Under each foot plate of a walking exoskeleton lies a layer that grips the floor, indoors, dry or freshly mopped, with up to 1.4 kN on the heel or the ball of the foot. The left plate's flat underside has corners, all rounded to 15 mm, at (40, -205), (62, -228), (168, -228), (212, -184), (244, -128), (244, -32), (214, -4), (214, 72), (152, 100), (70, 100) and (40, 68) mm, with x outward from the machine's middle and y rearward from the ankle axis; the right plate is its mirror image. The underside has flush screw heads and open pockets up to 57 by 98 mm, every gram at the foot loads the hip, and four are needed a year.

Grip on a wet floor asks for rubber with grooves that let the water out, and a flat underside lets me cut it from sheet. A smooth sheet would miss this: on a mopped floor the foot could slide on the water held under it. So the lower face has ribs across the foot at a pitch of 3 mm, with grooves 1.5 mm wide and 1 mm deep that run out at both edges. Fine-ribbed rubber matting of 3 mm has such ribs, and its back is glued to the plate.

The outline is exactly the plate's. A smaller sole would leave a metal edge to slip on, and a larger one a lip to trip over. There are no holes in it, so it covers the screw heads and keeps dirt out of the pockets.

I choose 3 mm, ribs included. Over about 58,000 mm², less a sixth for the grooves, that is 146 cm³, or some 0.18 kg at 1.2 g/cm³, and another 3 mm of rubber would add 0.21 kg at the far end of the leg. Over the pockets the sheet has no backing, so the plate's ribs and rim carry the load, and the rubber will wear there first. Once its grooves are worn away, the sole is replaced.

The program draws the left sole. Turned over, it would fit the right plate's outline, but with its ribs against the plate. The right sole is therefore cut as the mirror image, so that its ribs face the floor too.

CAD program (CadQuery, mm):

```python
"""Sole."""

import cadquery as cq

SOLE_T = 3  # with the ribs
RIB_PITCH, GROOVE_W, GROOVE_DEPTH = 3, 1.5, 1  # the grooves let the water out
FOOT_OUTLINE = ((40, -205), (62, -228), (168, -228), (212, -184), (244, -128), (244, -32), (214, -4), (214, 72), (152, 100), (70, 100), (40, 68))

radius = 15
t = SOLE_T

xs, ys = zip(*FOOT_OUTLINE)
grooves = (  # across the foot, and out at both edges
    cq.Workplane("XY", origin=(0, (min(ys) + max(ys)) / 2, -t / 2))
    .rarray(1, RIB_PITCH, 1, int((max(ys) - min(ys)) / RIB_PITCH))
    .rect(2 * max(xs) + 2, GROOVE_W)
    .extrude(GROOVE_DEPTH)
)

# The left sole, with its ribs facing down; the right one is its mirror image
result = (
    cq.Workplane("XY", origin=(0, 0, -t / 2))
    .polyline(FOOT_OUTLINE)
    .close()
    .extrude(t)
    .edges("|Z")
    .fillet(radius)
    .cut(grooves)
)
```
